- Job: fix a ring-shaped flex circuit to the flat back of an aluminium motor flange, and insulate one from the other at up to 24 V, the most that the sensors' supply on the flex may have.
- Flex ring, centred on the motor's axis: 31.8 mm outside, 9.5 mm bore.
- The flange's bearing tube, with a 9.2 mm shoulder on which the stator stops, stands through the bore.
- Three 1.2 mm plastic pegs pass through on a 10.8 mm circle, at 40°, 160° and 280°.
- Twelve 0.5 mm pins, soldered on the film's side of the flex, stand at radius 12.29 mm, 20° each side of 40°, 100°, 160°, 220°, 280° and 340°. Each enters a 2.5 mm pocket in the flange.
- Three open M2 holes in the flange, on a 16 mm circle, end under the film.
- Thickness available: 0.1 mm. The stator's feet stand on the flex 0.3 mm above the flange's back, and the flex takes 0.2 mm of that.
- No load beyond the flex's own; clean, dry air, flange at about 70 °C.
- 20,000 a year.

A double-coated PET film bonds and insulates in one layer. At 0.1 mm it just fills the thickness available; a thicker film would hold the stator off its shoulder. It is a flat outline with holes, so an engraved die cuts it, to about 0.1 mm. A steel-rule die can stray by 0.25 mm, more than the 0.15 mm a side that the film has at the pegs and the shoulder.

The ring follows the flex, 31.8 mm outside and 9.5 mm inside, to support it out to both edges. It stays closed over the three screw holes, so no bare metal edge there faces the circuit.

Round each pin the hole is 1.8 mm. That leaves 0.65 mm beside the pin for solder, yet the film still reaches 0.35 mm past the pocket's edge and covers it.

The peg openings are 1.5 mm wide. Their inner edges would lie at radius 4.65 mm, inside the bore's 4.75 mm, so they are cut as notches open to the bore.

The model, in FreeCAD:

```python
"""Adhesive film. Double-sided film that holds the flex on the flange and insulates it."""

import math

import FreeCAD as App
import Part
from FreeCAD import Vector

PEG_HOLE_D = 1.4
PEG_CIRCLE = 10.8
PEG_COUNT = 3
SHOULDER_D = 9.2  # the stator stops on it
TEETH = 6
TOOTH_ANGLE = 40  # the first tooth, and the first peg under it
SHOE_R = 11.4  # to the underside of the pole shoes
WALL = 0.8
LINER_PLAY = 0.1  # to the core, a side; the varnish fills it
CHEEK_R = SHOE_R - LINER_PLAY  # to its outer face
INSULATOR_BORE = SHOULDER_D + 0.3
PIN_D = 0.5
PIN_SPAN = 8.4  # between the two of one coil
LEDGE_W = PIN_D + 2 * WALL
LEDGE_R = CHEEK_R - WALL + LEDGE_W / 2  # to its middle
FILM_T = 0.1  # double-sided adhesive under the ring
FLEX_D = 31.8
FLEX_BORE = INSULATOR_BORE
FILM_PIN_HOLE = 1.8  # clear of the solder, and over the pocket's edge
FLEX_NOTCH_W = PEG_HOLE_D + 0.1
TOOTH_ANGLES = [TOOTH_ANGLE + k * 360 / TEETH for k in range(TEETH)]
PIN_R = math.hypot(LEDGE_R, PIN_SPAN / 2)
PIN_ANGLE = math.degrees(math.atan2(PIN_SPAN / 2, LEDGE_R))  # to each side of its tooth
PIN_ANGLES = [a + side * PIN_ANGLE for a in TOOTH_ANGLES for side in (-1, 1)]


def polar(r, angle):
    return Vector(r * math.cos(math.radians(angle)), r * math.sin(math.radians(angle)), 0)


def pin_places(turned=0):
    """Where the terminal pins stand, seen from a piece that is turned so far."""
    return [polar(PIN_R, a - turned) for a in PIN_ANGLES]


def flex_ring(thickness):
    """The ring on the flange's back: clear of the tube and the pegs, and closed over the screw holes."""
    ring = Part.makeCylinder(FLEX_D / 2, thickness)
    ring = ring.cut(Part.makeCylinder(FLEX_BORE / 2, thickness))

    # from the axis out to a round end on the peg
    x, y = PEG_CIRCLE / 2, FLEX_NOTCH_W / 2
    sides = Part.makePolygon([Vector(x, y, 0), Vector(0, y, 0), Vector(0, -y, 0), Vector(x, -y, 0)])
    end = Part.Arc(Vector(x, -y, 0), Vector(x + y, 0, 0), Vector(x, y, 0)).toShape()
    notch = Part.Face(Part.Wire(sides.Edges + [end])).extrude(Vector(0, 0, thickness))
    for k in range(PEG_COUNT):
        angle = TOOTH_ANGLE + k * 360 / PEG_COUNT
        ring = ring.cut(notch.rotated(Vector(0, 0, 0), Vector(0, 0, 1), angle))
    return ring


film = flex_ring(FILM_T)
for place in pin_places():
    film = film.cut(Part.makeCylinder(FILM_PIN_HOLE / 2, FILM_T, place))

result = film.removeSplitter()
Part.show(result)
```
